One ring closes each lampholder: it draws a domed cap and an earth plate down onto the body, and the lamp then hangs from it.

Heights are from the body's top rim. The body is 33 mm across with an M33 × 1 thread running 4.9 mm down from the rim. The cap's flange is 31.6 mm across with its upper face at +2.6 mm, and two gaps, 5.7 mm wide, cut its edge. The dome rising from it measures 29.2 mm at the foot of its corner radius.

The factory tightens it by hand. After that, users mustn't be able to open it by hand, since mains terminals lie inside. A cord pull puts 60 N through it, and it is part of the earth path. It is a visible feature in polished, gold-coloured metal, and should give a good grip. We make 30,000 lampholders a year.

Turned from C360 tube, the ring combines a nut and a lip. The M33 × 1 thread engages over the upper 3.4 mm of the body's 4.9 mm, and the bore runs on to the lip at +2.6 mm, where it meets the flange. The ring's lower edge lies level with the end of the body's thread, so a bore threaded right down to that edge leaves nothing for tightening: with a thin earth plate or a slightly deep bore, the ring jams there before its lip clamps the cap. The lowest 1.5 mm of the bore is therefore opened to 33.4 mm, clear of the body, and the ring can run down that much further; 3.4 mm of thread remains to carry the 60 N.

The lip is 1 mm thick with a 29.8 mm bore. That clears the dome's foot by 0.3 mm and overlaps the flange by 0.9 mm. Less the two gaps, a 60 N pull presses there with 60 / 77 mm² = 0.8 MPa.

The plain bands are 35 mm across, 1 mm of wall outside the thread and 0.8 mm outside the opened bore. Between them a 38 mm band, 4 mm high, carries a diamond knurl for the assembler's fingers. Thread-locker then holds the ring, so that it takes a strap wrench to open. Outer edges have 0.3 mm chamfers. The outside is polished and lacquered, with threads and earth faces left bare.

CAD program (FreeCAD, mm):

```python
"""Upper ring. Its wide band is diamond knurled; its lip draws the cap onto the body.

z = 0 lies 32.4 mm below the body's top rim.
"""

import FreeCAD as App
import Part
from FreeCAD import Vector

EDGE = 0.3
BODY_D, RING_D, KNURL_H = 33, 38, 4  # the upper ring runs on M33 x 1
UPPER_D, UPPER_Z, UPPER_KNURL_Z, UPPER_TOP = 35, 27.5, 29.5, 36
LIP_T, LIP_BORE = 1, 29.8
RELIEF_D, RELIEF_H = 33.4, 1.5  # passes the end of the body's thread, so that the lip clamps first
FLANGE_TOP = UPPER_TOP - LIP_T


def cylinder(diameter, z, height):
    return Part.makeCylinder(diameter / 2, height, Vector(0, 0, z))


def chamfer_rims(solid):
    rims = [e for e in solid.Edges if isinstance(e.Curve, Part.Circle)]
    return solid.makeChamfer(EDGE, rims)


band = chamfer_rims(cylinder(RING_D, UPPER_KNURL_Z, KNURL_H))

ring = chamfer_rims(cylinder(UPPER_D, UPPER_Z, UPPER_TOP - UPPER_Z)).fuse(band)
ring = ring.cut(cylinder(LIP_BORE, UPPER_Z, UPPER_TOP - UPPER_Z))
ring = ring.cut(cylinder(BODY_D, UPPER_Z, FLANGE_TOP - UPPER_Z))
ring = ring.cut(cylinder(RELIEF_D, UPPER_Z, RELIEF_H))

result = ring.removeSplitter()
Part.show(result)
```
